In a robot's wrist, a body swings between the two legs of a fork. This part sits in one leg, carries the body's bearing on that side, and houses a belt-driven cross shaft. All distances are from the wrist's centre, outward along the swing axis.

- Leg: inner face at 79, outer face at 103; bore 84; a recess of 110 diameter with its floor at 88.5 and M6 threads on a 48 radius at 20, 160, 235 and 305 degrees. A shim of about 0.5 lies on that floor.
- Swing bearing: 80 x 100 x 10, angular contact, from 66 to 76, pushed inward by its inner ring.
- Cross shaft: 12 mm, in two 12 x 28 x 8 bearings at 34 to 42 and 76 to 84.
- Belt: 16 wide, centred at 96, on a pulley 40 across the belt; it leaves at 90 degrees for a like pulley 109 away. An idler inside the belt, 34 across it, stands 70 along that way and 13 towards 0 degrees, and pushes the run on that side aside. Angles run counterclockwise, seen from outside the leg.

The bearing takes up to 5.3 kN radially and 3 kN axially. Forty a year.

Two bearing systems share one axis here, so I make their seats in one turned piece. C45 is stiff and grinds well.

The 109 mm flange is 13 mm thick and stays 1 mm inside the leg's outer face. An 83.92 mm pilot centres it in the leg. The pilot's end is also the 2 mm shoulder that pushes the swing bearing's inner ring, so the shim under the flange sets the preload. The journal is ground to 80.01 mm. Its load acts only 8 mm in from the leg, so it hardly bends.

A 40 mm neck reaches in to the cross shaft's inner bearing. Both small seats are 27.99 mm, with shoulders facing outward to their own ends.

The pulley needs a 45 mm recess, floor at 85 mm. It runs on as a milled slot towards 90 degrees for the belt, widening on the idler's side, with at least 2.5 mm beside it. The four M6 heads are counterbored clear of that slot.

The part in build123d (millimetres):

```python
"""Carrier."""

import math
from build123d import *

FIT = 0.04  # off a spigot that locates
SNUG = 0.01  # on the shafts and in the seats of small bearings, m5 and N7
CLEAR = {3: 3.4, 4: 4.5, 5: 5.5, 6: 6.6, 8: 9, 10: 11, 12: 13.5, 16: 17.5}
SINK_D = {4: 8, 5: 10, 6: 11, 8: 15, 12: 20, 16: 26}
BELT_PITCH = 5
FORK_OUT = 103
CROSS_Z = -109
BELT_FLOOR = 85
BELT_ROOM = 45
CARTRIDGE_D = 42
CARTRIDGE_IN = 34
CARTRIDGE_OUT = 84
SMALL_BRG_D = 28
SMALL_BRG_W = 8
PULLEY_TEETH = 24
ROLLER_TEETH = 20
PULLEY_R, ROLLER_R = (teeth * BELT_PITCH / (2 * math.pi) - 0.6 for teeth in (PULLEY_TEETH, ROLLER_TEETH))
ROLLER_X, ROLLER_Z = 13, -70  # a toothed idler inside each leg belt takes up its 2 mm of slack
SUPPORT_D = 80
SUPPORT_W = 10
SUPPORT_AT = 66
CARRIER_D, CARRIER_PILOT, CARRIER_SEAT, CARRIER_BOLT_R = 110, 84, 89, 48
DOWN = (Align.CENTER, Align.CENTER, Align.MAX)


def polar(r, angle):
    return r * math.cos(math.radians(angle)), r * math.sin(math.radians(angle))


def counterclockwise(points):
    area = sum(a[0] * b[1] - b[0] * a[1] for a, b in zip(points, points[1:] + points[:1]))
    return points if area > 0 else points[::-1]


def chamfered(points):
    """Corners (r, z), or (r, z, chamfer), as plain points."""
    out = []
    for before, here, after in zip(points[-1:] + points[:-1], points, points[1:] + points[:1]):
        if len(here) == 2:
            out.append(here)
            continue
        for other in (before, after):
            share = here[2] / math.dist(here[:2], other[:2])
            out.append((here[0] + (other[0] - here[0]) * share, here[1] + (other[1] - here[1]) * share))
    return out


def half_section(points):
    """The sketch that is revolved about z."""
    with BuildSketch(Plane.XZ) as sketch:
        Polygon(*counterclockwise(chamfered(points)), align=None)
    return sketch.sketch


def loop_round(wheels, off=0):
    """The face inside a belt that runs round wheels (x, y, radius), listed counterclockwise."""
    wheels = [(Vector(x, y), r + off) for x, y, r in wheels]
    pairs = list(zip(wheels, wheels[1:] + wheels[:1]))
    normals = [math.degrees(math.atan2((b - a).Y, (b - a).X) - math.acos((ra - rb) / (b - a).length)) for (a, ra), (b, rb) in pairs]
    with BuildSketch() as loop:
        with BuildLine():
            for ((a, ra), (b, rb)), before, after in zip(pairs, normals[-1:] + normals[:-1], normals):
                CenterArc(a, ra, before, (after - before) % 360)
                Line(a + Vector(polar(ra, after)), b + Vector(polar(rb, after)))
        make_face()
    return loop.sketch


def holes(places, d, depth, above=0):
    with Locations(*[place * Pos(0, 0, above) for place in places]):
        Cylinder(d / 2, depth + above, align=DOWN, mode=Mode.SUBTRACT)


def counterbored(seats, m, grip, above):
    """Holes for cap screws, from the faces that their heads bear on."""
    holes(seats, CLEAR[m], grip)
    holes(seats, SINK_D[m], 0, above)


SMALL_SEAT = SMALL_BRG_D - SNUG
LEG_WHEELS = [(0, 0, PULLEY_R), (ROLLER_X, -ROLLER_Z, ROLLER_R), (0, -CROSS_Z, PULLEY_R)]
CARRIER_BOLTS = [Pos(*polar(CARRIER_BOLT_R, angle)) for angle in (20, 160, 235, 305)]
CARRIER_SEATS = [Pos(0, 0, FORK_OUT - 7.5) * bolt for bolt in CARRIER_BOLTS]
CARTRIDGE = [(SMALL_SEAT / 2, CARTRIDGE_IN, 0.3), ((CARTRIDGE_D - FIT) / 2, CARTRIDGE_IN, 0.8), ((CARTRIDGE_D - FIT) / 2, CARTRIDGE_OUT, 0.5), (SMALL_SEAT / 2, CARTRIDGE_OUT, 0.3),
             (SMALL_SEAT / 2, CARTRIDGE_OUT - SMALL_BRG_W), (12, CARTRIDGE_OUT - SMALL_BRG_W), (12, CARTRIDGE_IN + SMALL_BRG_W), (SMALL_SEAT / 2, CARTRIDGE_IN + SMALL_BRG_W)]
CARRIER = [(SMALL_SEAT / 2, CARTRIDGE_IN, 0.3), (20, CARTRIDGE_IN, 0.8), (20, SUPPORT_AT - 1), ((SUPPORT_D + SNUG) / 2, SUPPORT_AT - 1, 0.8), ((SUPPORT_D + SNUG) / 2, SUPPORT_AT + SUPPORT_W),
           (CARRIER_PILOT / 2 - FIT, SUPPORT_AT + SUPPORT_W, 0.5), (CARRIER_PILOT / 2 - FIT, CARRIER_SEAT), (CARRIER_D / 2 - 0.5, CARRIER_SEAT, 0.5),
           (CARRIER_D / 2 - 0.5, FORK_OUT - 1, 0.5), (BELT_ROOM / 2, FORK_OUT - 1), (BELT_ROOM / 2, BELT_FLOOR), (SMALL_SEAT / 2, BELT_FLOOR, 0.3), *CARTRIDGE[4:]]


def belt_way(width=BELT_ROOM):
    """Room for the leg's belt and its idler, from the swing axis."""
    return loop_round([(x, y, width / 2) for x, y, _ in LEG_WHEELS])


with BuildPart() as carrier:
    revolve(half_section(CARRIER), Axis.Z)
    extrude(Pos(0, 0, BELT_FLOOR) * belt_way(), FORK_OUT, mode=Mode.SUBTRACT)
    counterbored(CARRIER_SEATS, 6, FORK_OUT - 7.5 - CARRIER_SEAT, 8)

result = carrier.part
```
